Behind each side of a robot vacuum's bumper, a small lever returns the bumper and passes its movement to a microswitch; the right side's interfaces mirror the left's, and 200,000 levers are needed a year. Measured from the left pivot, x outboard and y rearward, the lever turns on a 6.1 mm plastic post with 6.3 mm of height between shoulder and washer, and follows the bumper's inner wall, an arc of 157.4 mm radius centred at (−50, 119) that moves 3 mm rearward. A compression spring of 5.5 mm outside and 4.5 mm inside diameter pushes forward with up to 9 N on the line x = 11 from a seat at y = 14.9, where it should be 13.2 mm long at rest, and the middle of the switch leaf waits at (28.6, 3.85) and must be pushed about 1.8 mm, in dry dust and without grease.

Dry sliding on a plastic post and a plastic wall points to acetal, injection moulded.

The arm is 48.4 mm long to the centre of a 6 mm round nose, which keeps touching the curved wall as the bumper moves. When the nose gives way by 3 mm, a nib at 28.5 mm moves 3 × 28.5 / 48.4 = 1.8 mm, which is what the leaf needs. The nib's tip stands 3.92 mm behind the line from pivot to nose; the spring bows the bar 0.07 mm forward there, so the tip just meets the leaf at rest.

The bar is 5 mm wide and 6 high. Its rear face lies 14.9 − 13.2 = 1.7 mm behind that line, to give the spring its length, and its front face 3.3 mm before it. The front corner beside the nose still clears the bumper's wall by 0.3 mm at full travel. With 9 N from the spring, the nose carries 9 × 11 / 48.4 = 2.0 N across the bar. Bending at the spring is 2.0 × 37.4 = 75 N mm, or 3.0 MPa.

Stiffness sets the width, not strength. Held at pivot and nose, with a modulus of 2,700 MPa and a second moment of 6 × 5³ / 12 = 62.5 mm⁴, the bar bows forward at the nib by 9 × 11 × 19.9 × (48.4² − 11² − 19.9²) / (6 × 48.4 × 2,700 × 62.5) = 0.07 mm, which the nib's tip makes up. A bar 3.4 mm wide would be strong enough, but would bow 0.23 mm; with the tip at the leaf's 3.85 mm, it would push the leaf only about 1.5 mm of its 1.8, and some switches might miss a bump. Creep adds to the bow: if it halves the modulus over the years, the 5 mm bar takes another 0.07 mm from the leaf's 1.8, and the 3.4 mm bar would take another 0.23.

A peg 3.6 mm wide and 3 mm proud holds the spring's end. The pivot hole is 6.3 mm. Everything is symmetrical about mid-height, so the same lever, turned over, serves the other side.

The model, in FreeCAD:

```python
"""Bumper lever. Bumper lever about its pivot; its nib works the middle of the switch's leaf; turned over, it serves the other side"""

import math
import FreeCAD as App
import Part
from FreeCAD import Vector

R = 160
STOUT = 2.6
BOSS = 6

LEVER_AT = (50, -119)
LEVER_HIGH = 6
LEVER_BAR, LEVER_REAR = 5, 1.7            # the bar's width, for stiffness, and its rear face, where the spring bears
LEVER_SPRING_X = 61
LEVER_NIB = (28.5, 2.92)                  # centre of its round tip; 0.07 of it makes up for the bar's bow

BUMPER_INSIDE = R - STOUT
NOSE_D = 6
LEVER_LENGTH = math.sqrt((BUMPER_INSIDE + 0.02 - NOSE_D / 2) ** 2 - LEVER_AT[1] ** 2) - LEVER_AT[0]

half = LEVER_HIGH / 2
hub_r, nose_r, nib_r = 5, NOSE_D / 2, 1
front = LEVER_REAR - LEVER_BAR
nib_x, nib_y = LEVER_NIB


def point(x, y):
    return Vector(x, y, -half)


# Where the bar's long faces run into the hub and the nose
hub_front = point(math.sqrt(hub_r ** 2 - front ** 2), front)
hub_rear = point(math.sqrt(hub_r ** 2 - LEVER_REAR ** 2), LEVER_REAR)
nose_rear = point(LEVER_LENGTH - math.sqrt(nose_r ** 2 - LEVER_REAR ** 2), LEVER_REAR)

bar_end = [hub_front, point(LEVER_LENGTH, front), point(LEVER_LENGTH, -nose_r)]
nib_right = [nose_rear, point(nib_x + nib_r, LEVER_REAR), point(nib_x + nib_r, nib_y)]
nib_left = [point(nib_x - nib_r, nib_y), point(nib_x - nib_r, LEVER_REAR), hub_rear]

edges = []
edges += Part.makePolygon(bar_end).Edges
edges.append(Part.Arc(bar_end[-1], point(LEVER_LENGTH + nose_r, 0), nose_rear).toShape())
edges += Part.makePolygon(nib_right).Edges
edges.append(Part.Arc(nib_right[-1], point(nib_x, nib_y + nib_r), nib_left[0]).toShape())
edges += Part.makePolygon(nib_left).Edges
edges.append(Part.Arc(hub_rear, point(-hub_r, 0), hub_front).toShape())

outline = Part.Face(Part.Wire(edges))
lever = outline.extrude(Vector(0, 0, LEVER_HIGH))

# Spring peg on the rear face
peg = Part.makeBox(3.6, 4, 1.6, Vector(LEVER_SPRING_X - LEVER_AT[0] - 1.8, LEVER_REAR - 1, -0.8))
upright = [e for e in peg.Edges if e.BoundBox.ZLength > 1]
peg = peg.makeFillet(0.8, upright)
lever = lever.fuse(peg).removeSplitter()

# Pivot hole and nose hole
pivot_hole = Part.makeCylinder((BOSS + 0.3) / 2, LEVER_HIGH + 2, Vector(0, 0, -half - 1))
nose_hole = Part.makeCylinder(1.2, LEVER_HIGH + 2, Vector(LEVER_LENGTH, 0, -half - 1))
lever = lever.cut(pivot_hole).cut(nose_hole)

result = lever
Part.show(result)
```
